This part holds and cools the motor of a robot's shoulder drive. Measure in mm along the axis from z = 0, output positive.

- In front: a bearing shield, back face z = -4, with a 2 long spigot of 85.96.
- Around: the link's 110 bore, its shoulder at z = -10, then a 92.4 bore that ends at z = -16, with free room for leads behind it.
- Through the rim, on a 100 circle: eight M4 from 22.5°, four M3 from 0° with heads sunk, one 4 dowel at 45°.
- Steel stator: 85 diameter over z = -17.5 to -30.5, ends at -10.5 and -37.5. Its leads leave the back at 90°, radius 34, and must exit sideways.
- Rotor's rear bearing, 37 x 4, front at z = -38.5, with a 0.8 spring behind.
- Brake: 82 diameter, face at z = -44.5, three M3 on a 74 circle from 30°.

Torque reaches 2.5 N·m; the metal reaches 80 °C. 1,600 a year.

I turn a flanged cup from 7075, which carries heat from the stator to the link. The stator is shrunk in with 0.045 mm interference on the radius. At 80 °C aluminium outgrows steel by 11.5e-6 × 60 × 42.5 = 0.029 mm, so it still grips. The stator lands on a 1 mm shoulder, and the wall round it is 2.5 mm.

The flange is 6 mm thick and fills the space between shield and link. Its M3 heads sink 3.5 mm, so the link's shoulder seats flat.

The floor is also 6 mm. Its 37 mm seat is 4.8 deep, for bearing plus spring, with a lip behind them. Three M3 threads for the brake go right through, and a rim 1.5 mm high centres it.

Leads trapped beside the winding would be crushed as the stator sinks. A 12 mm well in the floor opens into a 7 mm side window, so they can be threaded first and drawn out as it goes down.

CAD program (CadQuery, mm):

```python
"""Stator carrier 85."""

import math
import cadquery as cq

CLEAR = {3: 3.4, 4: 4.5}
HEAD = {3: 5.5}  # ISO 4762
PLAY = 0.02
SLIP, SHRUNK = 0.06, 0.045  # on the radius: a cartridge's clearance in its link, and a stator's fit, which still grips at 80 C
PIN_GRIP = 0.02  # holes for pressed pins are reamed this much under size
LEAD = 0.5  # lead-in chamfers

screw, small, dowel = 4, 3, 4
gear_r, spigot_r = 55, 44
body_circle = 50
shield_h, carrier_h = 4, 6
rear = (30, 37, 4)
lead_hole, lead_well = 7, 12
motor, stator_l, stack_l = 85, 27, 13
brake_r, brake_circle = 41, 37
BRAKE_PILOT_H = 1.5
DOWEL_ANGLE = 45

# Where the faces of a drive lie along its axis.
z_flange = -shield_h - carrier_h
z_stator = z_flange - 0.5
z_stack = z_stator - (stator_l - stack_l) / 2
z_wall = z_stator - stator_l - 1
z_brake = z_wall - rear[2] - 2


def polar(r, angle):
    return r * math.cos(math.radians(angle)), r * math.sin(math.radians(angle))


def outline(corners):
    """The polygon through (r, z) corners; a third number chamfers that corner."""
    points = []
    for k, (r, z, *cut) in enumerate(corners):
        for other in (corners[k - 1], corners[(k + 1) % len(corners)]) if cut else ():
            share = cut[0] / math.dist((r, z), other[:2])
            points.append((r + (other[0] - r) * share, z + (other[1] - z) * share))
        points += [] if cut else [(r, z)]
    return points


seat, bore = rear[1] / 2, motor / 2
back = z_stack - stack_l
carrier_section = [
    (spigot_r - 1, -shield_h, LEAD), (gear_r - SLIP, -shield_h, LEAD), (gear_r - SLIP, z_flange, LEAD),
    (bore + 2.5, z_flange), (bore + 2.5, z_brake - BRAKE_PILOT_H, 1), (brake_r + PLAY, z_brake - BRAKE_PILOT_H, 0.3),
    (brake_r + PLAY, z_brake), (seat - 2, z_brake), (seat - 2, z_brake + 1.2),
    (seat, z_brake + 1.2), (seat, z_wall, 0.3), (bore - 1, z_wall), (bore - 1, back), (bore - SHRUNK, back),
    (bore - SHRUNK, -shield_h - 3, 0.3), (spigot_r - 1, -shield_h - 3)]

piece = cq.Workplane("XZ").polyline(outline(carrier_section)).close().revolve(360, (0, 0, 0), (0, 1, 0))

flange = cq.Workplane("XY", origin=(0, 0, z_flange))
body_bolts = flange.polarArray(body_circle, 22.5, 360, 8).circle(CLEAR[screw] / 2).extrude(carrier_h)
quarters = flange.polarArray(body_circle, 0, 360, 4).circle(CLEAR[small] / 2).extrude(carrier_h)
heads = flange.polarArray(body_circle, 0, 360, 4).circle((HEAD[small] + 0.5) / 2).extrude(small + 0.5)
dowel_hole = flange.pushPoints([polar(body_circle, DOWEL_ANGLE)]).circle((dowel - PIN_GRIP) / 2).extrude(carrier_h)
piece = piece.cut(body_bolts).cut(quarters).cut(heads).cut(dowel_hole)

brake_bolts = (
    cq.Workplane("XY", origin=(0, 0, z_brake))
    .polarArray(brake_circle, 30, 360, 3)
    .circle(small / 2)
    .extrude(z_wall - z_brake)
)
piece = piece.cut(brake_bolts)

# The motor's leads leave the back of the winding. They are fed through well and window first,
# and drawn out as the stator sinks, so they never lie beside it.
well = (
    cq.Workplane("XY", origin=(0, (motor - lead_well) / 2 - 1.3, z_wall))
    .circle(lead_well / 2)
    .extrude(-(lead_hole / 2 + 1.2))
)
lead_window = cq.Workplane("XZ", origin=(0, motor / 2 + 2.5, z_wall - 1)).circle(lead_hole / 2).extrude(7)

result = piece.cut(well).cut(lead_window)
```
